Design the post that carries the top beam of a shallow cabinet. y runs back from the cabinet's front face, z up from the bench, x from the post's middle.

- Base top at z 23; two M5 screws come up at x ±5.5, y 54.5.
- Beam underside at z 399; one M6 screw at y 32.5.
- Front panel's back at y 2, M4 at z 115, 215, 315. Rear panel's inside at y 63, M4 at z 115 and 315.
- A cable channel hangs under the post: top at z 108, y 2.5 to 19, one M3 at x 6, y 11.5.
- A belt runs past out to y 43.4 at z 33 to 43. Its clamp sweeps out to y 29, below z 52, and the bracket that carries the clamp out to y 22.7, below z 91.
- Cables and tubes pass lengthways at three heights above the channel. One post takes an M4 earth screw; the frame and the front panels are earthed through the posts.

The worst post carries 88 N at y -63 and 38 N at y -20. 360 a year.

The load hangs in front of the post, while the belt forces its foot to the back. About the heel screws the moment is 88 x 117.5 + 38 x 74.5 = 13,200 N mm.

The profile therefore steps back as it goes down: full depth, y 2 to 63, above the channel; from y 30 beside it; and a heel from y 46 to 63, which clears the belt by 2.6 mm. The heel is 17 x 20 mm, with a section modulus of 963 mm³, so it sees 14 MPa. The two M5 screws, 8.5 mm behind the heel's front edge, each take about 710 N.

One outline in 20 mm thickness suits milling from 6061 plate, with 7 and 4 mm radii in the steps. Three windows of 32 x 44 mm let the cables through. They lie clear of the panel screws and leave 14.5 mm of metal at front and back. All posts have the earth hole, so they are alike. They are anodised, but the film insulates and would break the earth path. The face round the earth hole, the heel's underside, the top and the seats round the front panel's screws are therefore masked and stay bare.

The model, in build123d:

```python
"""Upright."""

from build123d import *

BACK = 65
DECK = 23
TOP = 411
PANEL_T = 2
PANEL_SCREW_Z = (115, 215, 315)
UPRIGHT_T = 20
BEAM_T = 12
HEEL_Y, HEEL_SCREW, CABLE_WAY_Z = 46, (5.5, 54.5), (165, 265, 350)
INSIDE = BACK - PANEL_T
CABINET_Y, BEAM_Z = BACK / 2, TOP - BEAM_T
TRAY_Z = (53, 108)
CHAIN_Y = 11.5
BOND = (45, 215)
COARSE = {2: 0.4, 2.5: 0.45, 3: 0.5, 4: 0.7, 5: 0.8, 6: 1}
UP = (0, 0, 1)
DOWN = (0, 0, -1)
RIGHT = (1, 0, 0)
FORE = (0, -1, 0)
AFT = (0, 1, 0)
UNDER = (Align.CENTER, Align.CENTER, Align.MAX)
CUT = Mode.SUBTRACT
XY = Plane.XY
YZ = Plane.YZ


def at(x, y, z, way=UP):
    """A place on a face that looks along way."""
    return Plane((x, y, z), x_dir=AFT if way[0] else RIGHT, z_dir=way).location


def polygon(corners):
    """An outline; a third number rounds that corner."""
    with BuildSketch() as shape:
        Polygon(*[c[:2] for c in corners], align=None)
        for x, y, r in (c for c in corners if len(c) > 2):
            fillet(shape.vertices().sort_by_distance((x, y, 0))[0], r)
    return shape.sketch


def pad(shape, low, high, mode=Mode.ADD, plane=XY):
    """Extrudes a sketch, or a list of corners, from low to high over the plane."""
    extrude(plane.offset(low) * (polygon(shape) if isinstance(shape, list) else shape), high - low, dir=plane.z_dir, mode=mode)


def box(x0, x1, y0, y1, low, high, r=0, mode=Mode.ADD, plane=XY):
    pad([(x, y, r) if r else (x, y) for x, y in ((x0, y0), (x1, y0), (x1, y1), (x0, y1))], low, high, mode, plane)


def drill(places, d, depth):
    with Locations(*places):
        Cylinder(d / 2, depth, align=UNDER, mode=CUT)


def tap(places, d, depth):
    """A blind thread over its deeper core hole."""
    drill(places, d, depth)
    drill(places, d - COARSE[d], depth + 3 * COARSE[d])


HEEL_SEATS = [at(s * HEEL_SCREW[0], HEEL_SCREW[1], DECK, DOWN) for s in (1, -1)]
TRAY_SEAT = at(6, CHAIN_Y, TRAY_Z[1], DOWN)

t = UPRIGHT_T / 2
with BuildPart() as post:
    pad([(HEEL_Y, DECK), (INSIDE, DECK), (INSIDE, BEAM_Z), (PANEL_T, BEAM_Z), (PANEL_T, TRAY_Z[1]), (30, TRAY_Z[1], 7), (30, 56, 4), (HEEL_Y, 56, 7)], -t, t, plane=YZ)
    for z in CABLE_WAY_Z:
        box(CABINET_Y - 16, CABINET_Y + 16, z - 22, z + 22, -t, t, 10, CUT, YZ)
    tap([at(0, PANEL_T, z, FORE) for z in PANEL_SCREW_Z] + [at(0, INSIDE, z, AFT) for z in PANEL_SCREW_Z[::2]], 4, 10)
    tap(HEEL_SEATS, 5, 16)
    tap([at(0, CABINET_Y, BEAM_Z)], 6, 14)
    tap([TRAY_SEAT], 3, 8)
    drill([at(t, *BOND, RIGHT)], 4, UPRIGHT_T)  # for an earth lead

result = post.part
```
